- Spreads the load of one leg of an air tank on a concrete floor and takes its anchor.
- Datum: the leg's centre. The leg is a 76.2 mm square tube with 9.5 mm outside corners, welded on all round with a 4 mm fillet.
- The tank's axis stands 137 mm to the left of the datum and 258 mm behind it, along the leg's sides.
- The tank's body is 385.5 mm in radius; nothing at floor level may stick out more than 5 mm past it.
- The anchor is a 1/2 in bolt in a flush drop-in anchor, set before the tank is slid into place.
- Load: up to 5.8 kN down.
- Four per tank, 1,600 a year. Damp floor.

The anchor has to be reached from outside the tank, yet the plate must keep to the tank's outline. So the plate grows only until its outermost corner meets that outline: 140 mm square with 5 mm corners puts it at 385.9 mm.

The bolt hole goes in that corner, 51 mm to the right and 51 mm forward of the leg's centre. That leaves about 13 mm between the hole and the tube, enough for the fillet weld and a washer. The hole is 17.5 mm, 2.4 mm larger a side than the bolt, because the anchors are already in the floor when the tank arrives over them.

The plate is 10 mm S235, cut by laser with its hole in one pass. It presses on the concrete with 5,800 / 19,360 = 0.3 MPa.

CAD program (CadQuery, mm):

```python
"""Foot."""

import cadquery as cq

FOOT_W, FOOT_T, FOOT_CORNER = 140, 10, 5
ANCHOR_HOLE, ANCHOR_AT = 17.5, (51, -51)  # in the outermost corner, for a 1/2 in bolt in a flush drop-in anchor

foot = (
    cq.Workplane("XY")
    .rect(FOOT_W, FOOT_W)
    .extrude(FOOT_T)
    .edges("|Z")
    .fillet(FOOT_CORNER)
    .cut(cq.Workplane("XY").moveTo(*ANCHOR_AT).circle(ANCHOR_HOLE / 2).extrude(FOOT_T))
)

result = foot
```
